This deck closes a drone's battery bay and carries what lies above. Datum: centreline, y forward, z up from the ground; 50,000 a year, dry, inside the body.

- Rests on bosses at z 31.3: (±16.9, −27), (±15.5, 28.5), 1.7 mm screws.
- Battery below: 28 mm wide, top z 31, inner end to stop at y 12.9 under a 20 N push.
- Battery plug underneath: top z 31.3, y 13.1 to 18.7, screws at x −2.4 and 11.4, y 16.8; leads rise at x 2.3 and 6.7, y 16.2.
- Circuit board's grommets rest at z 35.3: (±13.2, −15), (±13.2, 13).
- Water tank, 16.6 mm wide, on z 32.5, y −60 to −36.
- 3 mm lamps: (±18, 57.2, 36.8), (±14.2, −53.4, 36.3).
- Arm springs, 23.2 × 3.6 mm: backs at x ±21.3, centre y 42, underside z 34.6.
- Camera axles, 5.4 mm, at x −12.6 to −9.6 and 10.1 to 11.5, y 55, z 27.5, kept down.
- Camera's tilt servo: x 11.5 to 25.5, y 44.7 to 58.1, top z 30.6, kept down.
- Upper shell's edge over the front arms: z 42.6, y 19 to 51.

So many neighbours at set heights suggest one flat plate with ribs up and down, which a two-plate mould makes in ABS without slides. The plate is 1.2 mm thick, from the bosses at z 31.3 to the tank at 32.5.

The battery's push decides the ribs below. A stop rib stands at y 12.95, so the pack meets it 0.15 mm before the plug. With 20 N at its tip, 2.8 mm down, a rib 13.8 mm long and 1.55 mm thick sees 56 N mm and about 10 MPa. A second rib, right across, backs the plug.

Above, four 3.6 mm posts carry the board. Low ribs locate the tank. Corner seats hold the ends of the springs. The lamp seats are open at the top, so the lamps drop in on their leads. Blocks beside the camera reach down to just above the axles and close their notches. The right one and a small pad under the plate also keep the servo down. Six windows open the plate over the battery.

The model, in build123d:

```python
"""Middle frame."""

import math
from build123d import *

WALL = 1.2
DRAFT = 1.0
RIB_DRAFT = 0.6
PILOT = 1.36
SCREW_HOLE = 1.9
BOSS = 3.6
FRONT = dict(pivot=(28.5, 42), angle=30.4, length=91, fold=-115.3, ring=34.4, under=35.6, pod=45.8)
TILT_Y, TILT_Z = 55, 27.5  # camera axis
BROW_UNDER = 42.6
CAMERA_BAY = (10, 42)  # half width, rear wall
GUIDE_LEAD = (0.7, 3)
FRAME_Z = 31.3
FRAME_TOP = FRAME_Z + WALL
FRAME_PLAN = [(17.6, -57.6, 0), (17.6, -54.1, 0), (15.6, -52.2, 0), (15.6, -31, 0), (18.9, -29, 1), (18.9, -25, 1), (15.6, -19, 0), (15.6, 15, 0), (19.25, 18.6, 0), (19.25, 26.5, 0), (23.3, 28.6, 1), (23.3, 46.5, 0),
              (25.7, 48, 0), (25.7, 58.5, 1), (11.6, 58.5, 0), (11.6, 40.2, 1.5)]
FRAME_SCREWS = [(16.9, -27), (15.5, 28.5)]
FRAME_WINDOWS = [(1.2, 10, -33, -20), (1.2, 10, -17.5, -5), (1.2, 10, -2.5, 9.5)]
BOARD_Z = 36
BOARD_SCREWS = [(13.2, -15), (13.2, 13)]
DAMPER_LIP = 0.7
PLUG_X = 4.5
PLUG_Y = (13.1, 18.7)
PLUG_PITCH = 4.4
PLUG_SCREWS = [(PLUG_X + k * 6.9, 16.8) for k in (-1, 1)]
POWER_WAYS = [(PLUG_X + k * PLUG_PITCH / 2, 16.2) for k in (-1, 1)]
NOSE_LAMP, TAIL_LAMP, LAMP_SEAT = (18, 57.2, 36.8), (14.2, -53.4, 36.3), 3.05  # x, y of the flange's front, z
LEAF = dict(t=0.35, high=3.6, half=11.6, nose=2.5, bend=1.4, at=7.05, seat=10.5)  # detent spring
FILLER_Y = -45.5
TANK_HALF = 8.3
TANK_Y = (-60.2, -37.2)
PACK_HALF = 14
PACK_Y = (-62, 12.9)
TRUNNION_D = 5.4
SERVO = (11.45, 25.45, 13.4, 6.2)  # from x, to x, length, thickness
SIDES = (1, -1)
AFT = Plane.XZ  # sketches across the fuselage: (x, z), heights count toward the tail


def tan(degrees):
    return math.tan(math.radians(degrees))


def both(half):
    """A whole outline from the corners of its right half."""
    return [*half, *((-p[0], *p[1:]) for p in reversed(half) if p[0])]


def sided(points, side):
    return [(side * p[0], *p[1:]) for p in points]


def rect(x0, x1, y0, y1, r=0):
    return [(x0, y0, r), (x1, y0, r), (x1, y1, r), (x0, y1, r)]


def outline(points, grow=0.0, at=Plane.XY):
    """A closed wire through corners (u, v, radius), moved outward by grow."""
    spots = [Vector(p[0], p[1]) for p in points]
    way = math.copysign(1, sum(a.cross(b).Z for a, b in zip(spots, spots[1:] + spots[:1])))
    corners = []
    for k, p in enumerate(points):
        a, b = (spots[k] - spots[k - 1]).normalized(), (spots[(k + 1) % len(spots)] - spots[k]).normalized()
        corner = spots[k] + Vector(a.Y + b.Y, -a.X - b.X) * (way * grow / (1 + a.dot(b)))
        if len(p) < 3 or not p[2]:
            corners.append([corner])
            continue
        r, half = max(p[2] + grow * way * math.copysign(1, a.cross(b).Z), 0.25), math.acos(a.dot(b)) / 2
        corners.append([corner - a * r * math.tan(half), corner + (b - a).normalized() * r * (1 / math.cos(half) - 1), corner + b * r * math.tan(half)])
    corners, edges = [[at.from_local_coords(v) for v in c] for c in corners], []
    for c, after in zip(corners, corners[1:] + corners[:1]):
        edges += [Edge.make_three_point_arc(*c)] if len(c) == 3 else []
        edges.append(Edge.make_line(c[-1], after[0]))
    return Wire(edges)


def stack(points, levels, at=Plane.XY):
    """A ruled loft of one outline through levels (height, grow)."""
    return Solid.make_loft([outline(points, grow, at.offset(z)) for z, grow in levels], ruled=True)


def drafted(points, z0, z1, grow=0.0, draft=DRAFT, at=Plane.XY):
    """An outline drawn from z0 to z1, narrowing on the way."""
    return stack(points, [(z0, grow), (z1, grow - abs(z1 - z0) * tan(draft))], at)


def rib(x0, x1, y0, y1, tip, root, r=0, at=Plane.XY):
    """A rib that has its sizes at the tip and thickens toward the root."""
    return drafted(rect(x0, x1, y0, y1, r), tip, root, draft=-RIB_DRAFT, at=at)


def peg(x, y, d, tip, root, draft=RIB_DRAFT, at=Plane.XY):
    """A round boss or core pin that has its diameter at the tip and thickens toward the root."""
    plane, high = Plane(at.from_local_coords((x, y, tip)), z_dir=at.z_dir * (root - tip)), abs(root - tip)
    return Solid.make_cone(d / 2, d / 2 + high * tan(draft), high, plane) if draft else Solid.make_cylinder(d / 2, high, plane)


def bore(x, y, d, z0, z1, at=Plane.XY):
    return peg(x, y, d, z0, z1, 0, at)


def pilot(x, y, mouth, end, at=Plane.XY):
    """The cored hole for a thread-forming screw."""
    return peg(x, y, PILOT, mouth, end, -RIB_DRAFT, at)


def block(x0, x1, y0, y1, z0, z1):
    return Solid.make_box(abs(x1 - x0), abs(y1 - y0), abs(z1 - z0), Plane((min(x0, x1), min(y0, y1), min(z0, z1))))


def guide(side, y0, y1, tip, root):
    """A side guide of the pack, flared at its mouth."""
    x, (deep, long) = PACK_HALF + 0.25, GUIDE_LEAD
    return drafted(sided([(x + deep, y0), (x + deep + 1, y0), (x + WALL, y0 + long), (x + WALL, y1), (x, y1), (x, y0 + long)], side), tip, root, draft=-RIB_DRAFT)


def leaf_seat(arm, side, root):
    """Two corners that carry the ends of a detent spring."""
    (x, y), z, back, solids = arm["pivot"], arm["ring"] + 0.2, LEAF["at"] + LEAF["t"] / 2, []
    for k in SIDES:
        near, end = y + k * LEAF["seat"], y + k * (LEAF["half"] + 0.15)
        corner = [(x - back - 1.4, near), (x - back, near), (x - back, end), (x - back + 1.1, end), (x - back + 1.1, end + k * 1.2), (x - back - 1.4, end + k * 1.2)]
        base = rect(side * (x - back - 1.4), side * (x - back + 1.1), near, end + k * 1.2)
        solids.append(drafted(sided(corner, side), z, z + LEAF["high"], draft=RIB_DRAFT) + drafted(base, z, root, draft=-RIB_DRAFT))
    return solids


def lamp_notch(x, y, z):
    """The seat of a 3 mm lamp, open at the top."""
    return bore(x, z, LAMP_SEAT, -y - 2, -y + 2, AFT) + drafted(rect(x - LAMP_SEAT / 2, x + LAMP_SEAT / 2, y - 2, y + 2), z, BROW_UNDER, draft=-DRAFT)


lid_y, lead_y = TANK_Y[1] + WALL + 0.15, POWER_WAYS[0][1]
with BuildPart() as frame:
    add(drafted(both(FRAME_PLAN), FRAME_Z, FRAME_TOP, draft=0))
    with BuildSketch(Plane.XY.offset(FRAME_Z)):
        for x0, x1, y0, y1 in [*((s * w[0], s * w[1], *w[2:]) for w in FRAME_WINDOWS for s in SIDES), (-10, 10, 23, 37.6), (PLUG_X - 3.7, PLUG_X + 3.7, lead_y - 1.5, lead_y + 1.5)]:
            with Locations(((x0 + x1) / 2, (y0 + y1) / 2)):
                RectangleRounded(abs(x1 - x0), y1 - y0, 0.8)
        with Locations(*((s * x, y) for x, y in FRAME_SCREWS for s in SIDES), *PLUG_SCREWS):
            Circle(SCREW_HOLE / 2)
    extrude(amount=WALL, mode=Mode.SUBTRACT)
    top, under = FRAME_TOP - 0.3, FRAME_Z + 0.3
    for s in SIDES:
        add([guide(s, y0, y1, FRAME_Z - 3.5, under) for y0, y1 in ((-57, -32), (-22, 21))])
        x, y, z = TAIL_LAMP
        add(rib(s * (x - 2.65), s * (x + 2.65), y - 1.15, y - 0.1, z + 1.5, top))
        add(rib(s * (TANK_HALF + 0.1), s * (TANK_HALF + 1.2), FILLER_Y - 4, FILLER_Y + 4, FRAME_TOP + 2.8, top))
        add([peg(s * x, y, BOSS, BOARD_Z - DAMPER_LIP, top) for x, y in BOARD_SCREWS])
        add([pilot(s * x, y, BOARD_Z - DAMPER_LIP, FRAME_Z) for x, y in BOARD_SCREWS], mode=Mode.SUBTRACT)
        add(leaf_seat(FRONT, s, top))
        add(rib(s * 17.95, s * 19.05, 19, 28.6, BROW_UNDER - 0.3, top))
        add(block(s * (CAMERA_BAY[0] + 0.15), s * (SERVO[0] + 0.3), TILT_Y - 2.7, TILT_Y + 2.7, TILT_Z + TRUNNION_D / 2 + 0.1 + (0.3 if s > 0 else 0), FRAME_TOP))
    add(block(SERVO[0] + 4, SERVO[0] + 5.2, TILT_Y - 8, TILT_Y + 2, TILT_Z + SERVO[3] / 2, under))
    nose = [(11.8, 40), (11.8, 58.3), (25.5, 58.3), (25.5, 54), (24.5, 54), (24.5, 57.3), (12.8, 57.3), (12.8, 39)]
    add(drafted([*nose, *sided(nose, -1)[::-1]], BROW_UNDER - 0.8, top, draft=-RIB_DRAFT))
    add(rib(-5, 5, lid_y, lid_y + 1.1, FRAME_TOP + 2.8, top))
    add([lamp_notch(s * x, y, z) for x, y, z in (NOSE_LAMP, TAIL_LAMP) for s in SIDES], mode=Mode.SUBTRACT)
    add(rib(-PACK_HALF - 0.8, -1, PACK_Y[1] + 0.05, PACK_Y[1] + 1.6, FRAME_Z - 2.8, under))  # stops the pack
    add(rib(-PACK_HALF - 0.8, PACK_HALF + 0.8, PLUG_Y[1] + 0.1, PLUG_Y[1] + 1.3, FRAME_Z - 3.3, under))  # backs the plug against the push of the pack

result = frame.part
```
